In each of a camera head's two motor drives, a ball bearing must be kept in its seat whichever way up the head is mounted.

- The bearing is 52 mm outside. Its outer ring's face runs inward to 48.6 mm; everything inside that turns or is a shield.
- The ring stands 0.2 mm proud of the housing's inner wall.
- The wall has six M3 threads evenly spaced on a 65 mm circle.
- The motor's windings begin 83.5 mm across, and its rotor turns 5 mm from the wall. Screw heads need part of that depth.
- Thrust away from the seat is 66 N from the carried weight; allow 200 N for knocks.

Two go into each head, 300 a year.

Only the outer ring may be touched, so the part is a flat ring with a 48.6 mm bore. It covers the last 1.7 mm of the bearing's radius. Because the bearing stands 0.2 mm proud, the screws press on it before the plate reaches the wall.

The plate is 5052 sheet, 1.9 mm thick. With 200 N shared by six screws and a lever of about 7 mm, each share of the ring sees 0.23 N m, or about 14 MPa. A low button head still clears the rotor.

The outside is 73 mm, which leaves metal around the 3.4 mm clearance holes and stays well inside the windings. Laser cutting gives the whole shape in one pass. Nothing here locates the bearing sideways, so no edge needs machining.

The model, in FreeCAD:

```python
"""Bearing retainer."""

import FreeCAD as App
import Part
from FreeCAD import Vector
from math import cos, radians, sin

OUTER_LAND = 48.6
RETAINER_OD, RETAINER_THICK, RETAINER_CIRCLE = 73, 1.9, 65
CLEAR = {2: 2.4, 3: 3.4, 4: 4.5, 6: 6.6}


def polar(r, angle):
    return r * cos(radians(angle)), r * sin(radians(angle))


def circle_of(diameter, count, start=0):
    return [polar(diameter / 2, start + k * 360 / count) for k in range(count)]


RETAINER_HOLES = circle_of(RETAINER_CIRCLE, 6, 30)

retainer = Part.makeCylinder(RETAINER_OD / 2, RETAINER_THICK)
retainer = retainer.cut(Part.makeCylinder(OUTER_LAND / 2, RETAINER_THICK))
for x, y in RETAINER_HOLES:
    retainer = retainer.cut(Part.makeCylinder(CLEAR[3] / 2, RETAINER_THICK, Vector(x, y, 0)))

result = retainer
Part.show(result)
```
